A polished stainless rod, 39.95 mm across, slides at up to 559 mm/s through the aluminium head of an actuator and needs a guide there that also backs the heel of its 40 x 48 mm seal. From the mounting face inward, a seal carrier ends at 8.5 mm, with a flat rear face between 49 and 53.8 mm diameter; the head is bored 55 mm down to a step at 14.5 mm, then 46 mm down to 29 mm. Outside slides take the side loads, which leaves about 25 N of rod weight, the head may reach 82 °C, grease is scarce, and worn guides must come out at the front without opening the motor; yearly need, 500.

The load is tiny: 25 N on 40 x 19.6 mm is 0.03 MPa. What matters is running nearly dry on a polished rod without scoring it, so I choose acetal, turned from tube with bore and both seats in one chucking.

The bore is 40.1 mm, which gives 0.15 mm of play. The body follows the head's two bores, 54.9 and 45.94 mm. The larger part stops at the step, so the bush can't be drawn into the actuator. It is 20.3 mm long and has 0.2 mm of end float, so the seal carrier seats on the head and not on plastic.

Removal shapes the front. Behind a 50 mm nose, 1.6 mm long, runs a groove 2 mm wide and 46 mm across. With the seal carrier off, a puller reaches down beside the nose, hooks into the groove and draws the bush out. The nose's front face meets the carrier and backs the seal.

The part in build123d (millimetres):

```python
"""Rod bush. Guides the rod and backs the seal's heel, at z = 0; it is drawn out at the front by the groove behind its nose.
z = 0 lies 8.5 mm inside the head's mounting face, and Z points out of the head."""

from build123d import *

SLIP = 0.06  # spigots, off the shaft
PLASTIC_SLIP = 0.1
EDGE = 0.5  # lead-in chamfer
BUSH_D, BUSH_STEP, BUSH_TAIL_D, BUSH_SEAT, BUSH_FLOAT = 55, 5.8, 46, 20.5, 0.2
BUSH_BORE, BUSH_L = 40.1, BUSH_SEAT - BUSH_FLOAT
BUSH_NOSE_D, BUSH_NOSE, PULLER_W = 50, 1.6, 2  # a groove behind its nose takes a puller


def section(*corners):
    """The half section of a round piece about Z, from its corners: (diameter, z) or (diameter, z, chamfer)."""
    with BuildSketch(Plane.XZ) as half:
        with BuildLine():
            Polyline(*[(d / 2, z) for d, z, *_ in corners], close=True)
        make_face()
        for d, z, *broken in corners:
            if broken:
                chamfer(half.vertices().sort_by_distance((d / 2, z, 0))[0], broken[0])
    return half.sketch


d, tail, collar = BUSH_D - PLASTIC_SLIP, BUSH_TAIL_D - SLIP, -BUSH_NOSE - PULLER_W
with BuildPart() as bush:
    revolve(section(
        (BUSH_BORE, 0, 0.2), (BUSH_NOSE_D, 0), (BUSH_NOSE_D, -BUSH_NOSE), (BUSH_TAIL_D, -BUSH_NOSE), (BUSH_TAIL_D, collar), (d, collar), (d, -BUSH_STEP, 0.3),
        (tail, -BUSH_STEP), (tail, -BUSH_L, EDGE), (BUSH_BORE, -BUSH_L, EDGE),
    ), Axis.Z)

result = bush.part
```
